Job: close the front of a wrist motor and carry the rotor's front bearing. The part is clamped between reducer and motor casing.

Zero is the reducer's rear face, plus is toward the motor.

- Housing bore: Ø80.
- Motor casing: front face at +3, bore Ø60 H7, which must be concentric with the bearing.
- Bearing 6803 (17 × 26 × 5): from −1 to +4, with a 1 mm wave spring of 60 N in front of it.
- Windings: Ø56, starting at +5.
- Reducer: open to Ø41.8 in the middle, free down to −12.
- Eight M3 screws at radius 36.8 pass through the whole stack, which carries the joint's 70 N m peak by friction.

We build 360 joints of this size a year.

Only 3 mm lies between reducer and casing, yet bearing and spring need 6 mm. The reducer is hollow, so the bearing's seat sinks into it: a Ø32 boss reaches 3.5 mm forward, well inside the Ø41.8 opening.

The part is turned from 6061-T6 and drilled. The bearing seat and the spigot that fits the casing are cut in one chucking, since any offset between them would go straight into the motor's air gap.

- The rim is a flat disc, Ø79.9 × 3 mm, so the screws clamp metal on metal and the torque passes through.
- The spigot is Ø59.99, 3.5 mm high and 1.7 mm thick. It passes outside the windings, with about 0.3 mm to spare.
- Inside the spigot the disc is 4 mm thick and ends 1 mm short of the windings.
- A 1.5 mm floor with a Ø21 hole holds the spring and lets the shaft through.

The part in OpenSCAD (millimetres):

```openscad
// Small end shield. The reducer's rear face, the brief's zero, lies at z = -18 here; plus is toward the motor.

$fn = 180;
eps = 0.01;

CLEAR = 3.4;    // clearance hole for M3
LEAD_IN = 0.5;  // chamfer on bores and spigots

// bearing
seat = 26;
width = 5;

front = 45;
gear_r = 40;
gear_len = 27;
gear_bolt_r = 36.8;
plate = 3;
stator_r = 30;

FACE_BOLTS = 8;
FACE_START = 22.5;
SHIELD_SPIGOT = 3.5;
SHIELD_FIT = 0.005;

// heights along the axis, from the output up
gear_back = -front + gear_len;
front_bearing = gear_back + plate + 1 - width;

low = gear_back;
high = gear_back + plate;
boss = seat / 2 + 3;
lip = seat / 2 - 2.5;
floor_z = front_bearing - 1;
spigot = stator_r - SHIELD_FIT;
top = high + SHIELD_SPIGOT;

function xy(p) = [p[0], p[1]];
function toward(a, b, d) = a + (b - a) / norm(b - a) * d;

// Corners [r, z] or [r, z, chamfer], with the chamfers drawn out.
function chamfered(points) =
    let (n = len(points))
    [for (i = [0 : n - 1])
        let (corner = points[i],
             before = points[(i + n - 1) % n],
             after = points[(i + 1) % n])
        each (len(corner) == 3
            ? [for (p = [before, after]) toward(xy(corner), xy(p), corner[2])]
            : [corner])];

// Revolves the half section [r, z, chamfer] about Z.
module turned(points) {
    rotate_extrude()
        polygon(chamfered(points));
}

module hole(d, depth) {
    translate([0, 0, -depth - eps])
        cylinder(d = d, h = depth + 2 * eps);
}

module circle_of(r, z = 0) {
    for (k = [0 : FACE_BOLTS - 1])
        rotate([0, 0, FACE_START + 360 / FACE_BOLTS * k])
            translate([r, 0, z])
                children();
}

difference() {
    turned([
        [lip, floor_z - 1.5, 0.3],
        [boss, floor_z - 1.5, LEAD_IN],
        [boss, low],
        [gear_r - 0.05, low, LEAD_IN],
        [gear_r - 0.05, high, LEAD_IN],
        [spigot, high],
        [spigot, top, 0.3],
        [stator_r - 1.7, top, 0.2],
        [stator_r - 1.7, high + 1],
        [seat / 2, high + 1, LEAD_IN],
        [seat / 2, floor_z],
        [lip, floor_z]
    ]);
    circle_of(gear_bolt_r, high)
        hole(CLEAR, plate);
}
```
